On top of a 220 V motor, a box must enclose live terminals and two 40 x 90 mm capacitors, to IP44 with its lid. From the centre of four M5 holes (60 mm lengthwise, 54 mm across) in a 74 mm wide hollow iron pedestal, as (rearward, sideways, up) in mm: capacitor axes run from (-20, ±62, 21.4) to (70, ±62, 21.4); the 40 x 28 terminal board's 3.5 mm tapping screws are at (-11, ±20), motor leads rise at (-30, 0), a 10 mm earth spacer stands on the pedestal at (14, 27), an M20 gland faces rearward at (41, 0, 20.6), and the lid's gasket lies at height 38.6, with 2.9 mm tapping screws at (-48, ±85), (76, ±85) and (45, ±24). A 2.5 mm sponge gasket seals the pedestal, beside which the iron lies 10 mm lower; the width available is 200 mm, and we build 20,000 a year.

Live terminals call for an insulating, flame-retardant box, and this shape would take many separate pieces in sheet. I mould it in PC-ABS V0, with 2.2 mm walls and 1° of draft.

The capacitors would reach 2.4 mm into a flat floor, so the floor drops into a trough on either side of the pedestal. Ribs cradle each capacitor and stop its ends, with about 0.7 mm to spare. Between the capacitors the rear wall steps forward to the gland, which makes the plan a U.

Round the M5 screws, 1.6 mm bosses stand on the iron. They stop the gasket at (2.5 - 1.6) / 2.5 = 36% squeeze, so the screws don't clamp on foam. The board's screws go into blind bosses that hang under the floor, whose 2.2 mm alone would hold under two threads. A 13 mm hole lets the earth spacer stand on the iron.

The rim's corners are filled in, so that the lid's gasket passes inside the screws. Two ears in the notch take the middle screws.

The model, in CadQuery:

```python
"""Terminal box. x = 0 lies 73 mm in front of the centre of the four M5 holes; z = 0 is the underside of the floor between the troughs, 1.6 mm above the pedestal."""

import math
import cadquery as cq

FRAME_X0 = 33
PAD_X1 = 113
BOX_SCREWS = [(x, y) for x in (FRAME_X0 + 10, PAD_X1 - 10) for y in (27, -27)]
EARTH = (87, 27)
LEAD_X = 46
LEAD_L = 14
LEAD_W = 34
BOX_X0, BOX_X1, BOX_Y, BOX_H, WALL, NOTCH_X, NOTCH_Y, TROUGH = 25, 149, 85, 37, 2.2, 114, 39, 10.5
BOX_DRAFT = 1
BOX_FILLET = WALL / 2
FLANGE = 3
FLANGE_T = 3
LID_SKIRT = 6.4
NOTCH_SCREW, NOTCH_SEAT = (NOTCH_X + 4, 24), 4.4  # two more screws, sunk in the notch, keep the lid down on its gasket
LID_SCREWS = [(x, y, LID_SKIRT) for x in (BOX_X0, BOX_X1) for y in (BOX_Y, -BOX_Y)] + [(NOTCH_SCREW[0], side * NOTCH_SCREW[1], NOTCH_SEAT) for side in (1, -1)]
GASKET_GAP = 1.6
CAP_D = 40
CAP_L = 90
CAP_X = 53
CAP_Y = 62
CAP_Z = 19.8
GLAND_Z = 19
BOARD_X = 66
BOARD_L = 40
BOARD_SCREWS = [(BOARD_X - 4, 20), (BOARD_X - 4, -20)]


def lean(depth, angle=BOX_DRAFT):
    return depth * math.tan(math.radians(angle))


def both_sides(points):
    """The points and their mirror images in the first axis."""
    return points + [(p[0], -p[1], *p[2:]) for p in reversed(points)]


def outline(points):
    """A polygon; a third number rounds that corner."""
    s = cq.Sketch().polygon([p[:2] for p in points + points[:1]])
    for p in points:
        if len(p) > 2:
            s = s.vertices(cq.NearestToPointSelector((p[0], p[1], 0))).fillet(p[2]).reset()
    return s


def prism(points, z, amount, taper=BOX_DRAFT):
    """An outline drawn up or down from a level; it narrows on its way."""
    return cq.Workplane(origin=(0, 0, z)).placeSketch(outline(points)).extrude(amount, taper=taper)


def rod(d, x0, x1, y=0, z=0):
    return cq.Workplane("YZ", origin=(x0, y, z)).circle(d / 2).extrude(x1 - x0)


def pegs(d, z0, z1, points, taper=BOX_DRAFT):
    """Round bosses or core pins that narrow from z0 down to z1."""
    cone = cq.Solid.makeCone(d / 2, d / 2 - lean(z0 - z1, taper), z0 - z1, cq.Vector(0, 0, 0), cq.Vector(0, 0, -1))
    return cq.Workplane(origin=(0, 0, z0)).pushPoints(points).eachpoint(lambda loc: cone.moved(loc))


def rib(x, y, length, width, top, depth):
    """A rib that has its given size at the top and widens downward."""
    grow = 2 * lean(depth, 0.6)
    return cq.Workplane(origin=(x, y, top - depth)).rect(length + grow, width + grow).extrude(depth, taper=0.6)


def tub(inset):
    """The box's outside, or with inset its room: a floor between two troughs."""
    side, knee, low = BOX_Y - inset, lean(inset, 25), inset - TROUGH
    half = [(side, BOX_H), (side - lean(BOX_H - low), low, 23 - inset), (51.5 + knee, low, 20 - inset), (42.5 + knee, inset, 1 + inset)]
    profile = outline(half + [(-q[0], *q[1:]) for q in reversed(half)])
    x0, x1 = BOX_X0 + inset, BOX_X1 - inset
    body = (
        cq.Workplane("YZ", origin=(BOX_X0 - 1, 0, 0))
        .placeSketch(profile)
        .extrude(BOX_X1 - BOX_X0 + 2)
        .intersect(prism(both_sides([(x0, 90), (x1, 90)]), BOX_H, -60))
    )
    body = body.faces("<X or >X").edges("not >Z").fillet(2 if inset else 3)
    if inset:  # the corners are filled to carry the gasket, where it passes inside the screws
        corners = [(x0 - 2, side - 5.5), (x0 + 5.5, side + 2), (x1 - 5.5, side + 2), (x1 + 2, side - 5.5)]
        body = body.intersect(prism(both_sides(corners), BOX_H, -60))

    # the notch is widest at the bottom
    grow = lean(60)
    notch_y = NOTCH_Y + inset + grow
    notch = [(NOTCH_X - inset - grow, notch_y, 2 + inset + grow), (BOX_X1 + 9 + grow, notch_y)]
    body = body.cut(prism(both_sides(notch), BOX_H - 60, 60))
    if inset:  # the notch's wall blends into floor and ends
        foot = NOTCH_Y + inset + lean(BOX_H - inset)

        def at_foot_or_end(edge):
            c = edge.Center()
            return (
                c.x > NOTCH_X - 4
                and abs(c.y) < foot + 0.05
                and c.z < BOX_H - 0.1
                and (c.z < inset + 0.1 or c.x > BOX_X1 - 9)
            )

        body = body.edges().filter(at_foot_or_end).fillet(BOX_FILLET)
    return body


def box_room():
    """The inside, with saddles and end stops for the capacitors, and the holes of the floor."""
    room = tub(WALL)
    stop_x0 = CAP_X + CAP_L + 0.7
    for y in (CAP_Y, -CAP_Y):
        capacitor = rod(CAP_D, CAP_X, CAP_X + CAP_L, y, CAP_Z)
        for x, top in ((CAP_X - 1.3, 7), (CAP_X + 20, 5), (CAP_X + CAP_L - 20, 5)):
            room = room.cut(rib(x, y, 1.2, 48, top, 17).cut(capacitor))
        room = room.cut(rib((stop_x0 + BOX_X1) / 2, y, BOX_X1 - stop_x0, 1, 10, 20))
    lead = [(LEAD_X - LEAD_L / 2, LEAD_W / 2, 3), (BOARD_X - BOARD_L / 2, LEAD_W / 2, 3)]
    return (
        room.union(pegs(5.6, WALL, -GASKET_GAP, BOX_SCREWS))
        .union(pegs(13, WALL, 0, [EARTH]))
        .union(pegs(2.8, WALL, -8, BOARD_SCREWS, 0.5))
        .union(prism(both_sides(lead), WALL, -WALL))
    )


def notch_ear(width, z, height):
    """An ear that stands out of the notch's wall and takes a screw of the lid."""
    x = NOTCH_SCREW[0]
    return prism(both_sides([(NOTCH_X - 1, width / 2), (x + width / 2, width / 2, width / 2 - 0.3)]), z, height)


flange = both_sides([
    (BOX_X0 - FLANGE, BOX_Y + FLANGE, FLANGE + 0.1),
    (BOX_X1 + FLANGE, BOX_Y + FLANGE, FLANGE + 0.1),
    (BOX_X1 + FLANGE, NOTCH_Y - FLANGE, FLANGE),
    (NOTCH_X + FLANGE, NOTCH_Y - FLANGE, 2),
])
box = tub(0).union(prism(flange, BOX_H, -FLANGE_T))
underside = box.faces("|Z").faces(">Z[-2]").val()
box = box.newObject(underside.innerWires()[0].Edges()).fillet(BOX_FILLET)  # under the flange

for x, y, seat in LID_SCREWS[:4]:
    box = box.union(pegs(5.8, BOX_H - FLANGE_T, BOX_H + seat - 18.1, [(x, y)]))
ear = notch_ear(5.8, BOX_H, NOTCH_SEAT - 18.1)
for side in (1, -1):
    box = box.union(ear.translate((0, side * NOTCH_SCREW[1], 0)))
box = box.union(pegs(9.5, 0, -GASKET_GAP, BOX_SCREWS)).union(pegs(7.5, 0, -9.5, BOARD_SCREWS))

box = box.cut(box_room())
box = box.cut(rod(20.4, NOTCH_X - 4, NOTCH_X + 1, 0, GLAND_Z))  # for an M20 x 1.5 gland
for x, y, seat in LID_SCREWS:
    box = box.cut(pegs(2.35, BOX_H, BOX_H + seat - 16.7, [(x, y)], 0.5))

result = box
```
